- Job: the top bumper of a guard plate beside a colour tank on a harvester head. Stems and branches hit it from above and from the side.
- It is joined to the upper edge of an 8 mm plate. Datum: the point where that edge's two straight lines would meet.
- From there the edge runs 142 mm level to the rear, and 140 mm forward, falling at 31°. The corner between them is rounded to R44.
- A plastic filler cap stands beside the plate: centre 92 mm behind the datum and 49 mm inboard, top 25 mm below the edge. Inboard of the cap, 3 mm away, a wall rises 2 mm above its top. Hands must reach the cap.
- 400 a year; no special bending tools.

An 8 mm plate edge would cut into bark and fold over under a blow from the side. A round bar spreads the contact and stiffens the edge. I choose 22 mm S355 bar, nearly three times the plate's thickness, which leaves a ledge on both sides for the weld.

The bar needs one bend. Its centreline radius is 44 + 11 = 55 mm, so its inner side lies on the plate's rounded corner. The outer fibre stretches by 11 / 55 = 20 %, just inside what S355 allows, and an ordinary bar bender does it cold.

The bar's top stands 22 mm above the edge and so 47 mm above the cap. A stem that lies across the guard meets steel first, and the cap stays open to the hand from above: the wall inboard leaves no room for fingers, so they grip the cap in front and behind. The rear end runs 10 mm past the plate.

The part in CadQuery (millimetres):

```python
"""Shield rail. x runs to the rear, y up, and z = 0 is the middle of the plate's thickness; the datum lies at x = 448, y = 1479."""

import math
import cadquery as cq

RAIL_D = 22

RAIL = [(322, 1416), (445, 1490), (600, 1490)]
RAIL_BEND = 55

start, corner, end = RAIL
dx, dy = corner[0] - start[0], corner[1] - start[1]
slope = math.atan2(dy, dx)
setback = RAIL_BEND * math.tan(slope / 2)  # from the corner to each end of the bend

path = (
    cq.Workplane("XY")
    .moveTo(*start)
    .lineTo(corner[0] - setback * math.cos(slope), corner[1] - setback * math.sin(slope))
    .tangentArcPoint((corner[0] + setback, corner[1]), relative=False)
    .lineTo(*end)
)

rail = (
    cq.Workplane(cq.Plane(origin=(*start, 0), xDir=(0, 0, 1), normal=(dx, dy, 0)))
    .circle(RAIL_D / 2)
    .sweep(path)
)

result = rail
```
